Four suction cups under a bar lift thin copper frames off a stack in a die bonder. The part wanted here hangs that bar from the saddle of a vertical actuator. The datum is the middle of the bar's top face.

- Bar: 30 mm wide along the picker's horizontal travel. Two M4 screws come up through it, 9 mm to each side of the middle along that travel, and stand 13.5 mm out of its top.
- Saddle: its upright face lies 6 mm behind the datum, parallel to the horizontal travel. It is 40 mm wide and 52 mm high, with its middle 168 mm up. M4 threads, 10 mm deep, lie 14 mm to each side and 21 mm above and below that middle.
- The cups stand in a row across that travel, 24 and 72 mm to each side of the datum. Their lips are 30 mm below it.
- Loads when a drive stalls: 250 N upwards on the cups, or 125 N along the horizontal travel.
- Yearly number: 300.

A straight bar of 6061 connects saddle and cup bar, milled to 40 x 12 mm and 194 mm long. It ends level with the saddle's top edge.

Its 40 mm match the saddle and lie along the horizontal travel, the direction in which a snagged cup bends it. From the cups to the saddle's lower edge are 172 mm. A stalled drive bends the leg there by 125 x 172³ / (3 x 69,000 x 12 x 40³ / 12) = 0.05 mm. If an end cup snags, 72 mm aside, it also twists the leg's free 142 mm, and that cup moves 125 x 72² x 142 / (26,000 x 0.27 x 40 x 12³) = 0.19 mm more. Pressing down is harmless, even when an end cup hits alone: 250 N, 78 mm from the saddle's face, give 250 x 78 / (32 x 12² / 6) = 25 N/mm² beside a sunk screw, a tenth of what 6061-T6 bears.

The thickness of 12 mm puts the lower end's middle 6 mm from the saddle's face, right over the bar's screws. Their M4 threads are 15 mm deep and keep 4 mm of metal on both sides.

Two screws on a diagonal hold the leg to the saddle. Their heads sink 4.5 mm, so an M4 x 16 reaches 8.5 mm into the saddle.

CAD program (FreeCAD, mm):

```python
"""Picker leg. The bar's underside is z = 0."""

import math
import FreeCAD as App
import Part
from FreeCAD import Vector

RIGHT = Vector(1, 0, 0)
UP = Vector(0, 0, 1)
PITCH = {2: 0.4, 3: 0.5, 4: 0.7, 5: 0.8, 6: 1, 8: 1.25, 10: 1.5, 12: 1.75}
CLEARANCE = {2: 2.4, 3: 3.4, 4: 4.5, 5: 5.5, 6: 6.6, 8: 9, 10: 11, 12: 13.5}
CAP_HEAD = {2: 3.8, 3: 5.5, 4: 7, 5: 8.5, 6: 10, 8: 13, 10: 16, 12: 18}


def pair(apart, middle=0):
    return (middle - apart / 2, middle + apart / 2)


STAGE_W = 40
STAGE_HOME = 35
SADDLE_L = 52
SADDLE_HOLES = (42, 28)

CUP_Z = 1222
CUP_L = 14
PICKER_BEAM_Z = 1385
ADAPTER_RISE = 90
PICKER_LEG_T = 12
PICKER_BAR = (176, 30, 16)
PICKER_SADDLE_Z = PICKER_BEAM_Z + ADAPTER_RISE - STAGE_HOME - 20

size = 4
sink = 4.5
top = PICKER_SADDLE_Z - CUP_Z - CUP_L
leg = Part.makeBox(
    PICKER_LEG_T,
    STAGE_W,
    top + SADDLE_L / 2 - PICKER_BAR[2],
    Vector(-PICKER_LEG_T / 2, -STAGE_W / 2, PICKER_BAR[2]),
)
tools = []

# Clearance holes and counterbores for the saddle screws.
# Two of four screws, for a light load.
for along, y in zip(pair(SADDLE_HOLES[0]), pair(SADDLE_HOLES[1])):
    z = top - along
    tools.append(Part.makeCylinder(CLEARANCE[size] / 2, PICKER_LEG_T, Vector(-PICKER_LEG_T / 2, y, z), RIGHT))
    tools.append(Part.makeCylinder((CAP_HEAD[size] + 1) / 2, sink, Vector(PICKER_LEG_T / 2 - sink, y, z), RIGHT))

# Tapped holes for the bar screws, two pitches past their tips.
length = 25
grip = PICKER_BAR[2] - sink
depth = math.ceil(length - grip + 2 * PITCH[size])
for y in pair(18):
    tools.append(Part.makeCylinder(size / 2, depth, Vector(0, y, PICKER_BAR[2]), UP))

result = leg.cut(tools).removeSplitter()
Part.show(result)
```
